Players punch with a hand-held device, so the open front of its square frame needs a cover that keeps the knuckles off furniture and stops a 12 mm test finger, yet lets air through. Measured from the opening's centre, the opening is 130 mm square and the cover is pushed in from behind against a ledge 3 mm thick and 4 mm wide. The ledge widens to a pad 16 mm square in each corner, and to one 48 mm high that reaches 17 mm in at the middle of each side wall. M4 screws pass at ±55 mm both ways. A hand grip stands on the rear face with two feet, 32 mm high, that reach 17 mm in from the side walls, and is pulled against it by M3 screws at ±57 mm across and ±9 mm up. On the way in, the cover must pass two rails on each side wall, 4 mm high and 4 mm thick, centred 18.3 mm above and below the middle. Fingers may push with 20 N. It is used indoors, and five are made a year.

A flat plate does all of this, and it prints flat in PLA without supports. It is 129.2 mm square, leaving 0.4 mm a side to slide into the frame, and 4 mm thick. A small chamfer on the leading edge helps it in.

The field is a honeycomb with a 13.5 mm pitch and 3 mm ribs. Its cells are 10.5 mm across flats, so the 12 mm finger stops, while whole cells stay about 60% open. Scraps of cells at the border stay closed, which avoids slivers.

The plate is solid round the corner screws and under the grip's feet. There it is only squeezed between ledge and grip, so the hand's load does not bend the mesh. Four notches, 0.4 mm clear all round, let it pass the rails. The finger's 20 N push in the middle is to be tested.

The part in CadQuery (millimetres):

```python
"""Guard."""

import math
import cadquery as cq

M3_HOLE = 3.4
M4_HOLE = 4.5
SLIP = 0.4  # a side, where one printed piece slides in another
FIT = 0.3  # a side, between the grip and the rails
LEAD_IN = 0.5
FRAME_W = 150
WALL = 10
OPENING = FRAME_W - 2 * WALL
LUG_R = 6
RAIL_W = 4
RAIL_H = 4
GUARD_T, GUARD_RIM, GUARD_PITCH, GUARD_RIB = 4, 4, 13.5, 3
GUARD_BOLT = 55  # from the middle, both ways
GRIP_W = 32
FOOT_H = 17
GRIP_SCREW_Y, GRIP_SCREW_Z = 57, 9


def honeycomb(pitch, rib, field, shift=0.0):
    """Hexagonal cells within a field, corners along y; scraps of cells at its edge stay closed."""
    count = math.ceil(field.val().BoundingBox().xlen / pitch / 1.5)
    rows = range(-count, count + 1)
    centres = [((i + j % 2 / 2 + shift) * pitch, j * pitch * math.sin(math.radians(60))) for i in rows for j in rows]
    cells = (
        cq.Workplane(cq.Plane(origin=(0, 0, 0), xDir=(0, 1, 0), normal=(0, 0, 1)))
        .pushPoints([(y, -x) for x, y in centres])  # local x runs along y
        .polygon(6, (pitch - rib) / math.cos(math.radians(30)))
        .extrude(GUARD_T)
    )
    return field.intersect(cells).solids().filter(lambda cell: cell.Volume() > pitch**2 / 12 * GUARD_T)


GUARD_BOLTS = [(i * GUARD_BOLT, j * GUARD_BOLT) for i in (-1, 1) for j in (-1, 1)]
GRIP_SCREWS = [(i * GRIP_SCREW_Y, j * GRIP_SCREW_Z) for i in (-1, 1) for j in (-1, 1)]


def clear_field(side):
    """The front opening, less the pads of the guard's and the grip's screws."""
    pad = 2 * (OPENING / 2 - GUARD_BOLT + LUG_R)
    bolt_pads = (
        cq.Workplane("XY")
        .rarray(OPENING, OPENING, 2, 2)
        .rect(pad, pad)
        .extrude(GUARD_T)
        .edges("|Z")
        .fillet(LUG_R)
    )
    grip_pads = (
        cq.Workplane("XY")
        .pushPoints([(-OPENING / 2, 0), (OPENING / 2, 0)])
        .rect(2 * FOOT_H, GRIP_W + 4 * RAIL_W)
        .extrude(GUARD_T)
        .edges("|Z")
        .fillet(2)
    )
    return cq.Workplane("XY").rect(side, side).extrude(GUARD_T).cut(bolt_pads).cut(grip_pads)


side = OPENING - 2 * SLIP
guard = (
    cq.Workplane("XY")
    .rect(side, side)
    .extrude(GUARD_T)
    .edges("|Z")
    .fillet(3)
    .faces("<Z")
    .edges()
    .chamfer(LEAD_IN)
    .cut(honeycomb(GUARD_PITCH, GUARD_RIB, clear_field(OPENING - 2 * GUARD_RIM), 0.5))
)
bolt_holes = cq.Workplane("XY").pushPoints(GUARD_BOLTS).circle(M4_HOLE / 2).extrude(GUARD_T)
screw_holes = cq.Workplane("XY").pushPoints(GRIP_SCREWS).circle(M3_HOLE / 2).extrude(GUARD_T)
notches = (  # notches that run on the frame's rails
    cq.Workplane("XY")
    .rarray(OPENING, GRIP_W + 2 * FIT + RAIL_W, 2, 2)
    .rect(2 * (RAIL_H + SLIP), RAIL_W + 2 * SLIP)
    .extrude(GUARD_T)
)

result = guard.cut(bolt_holes).cut(screw_holes).cut(notches)
```
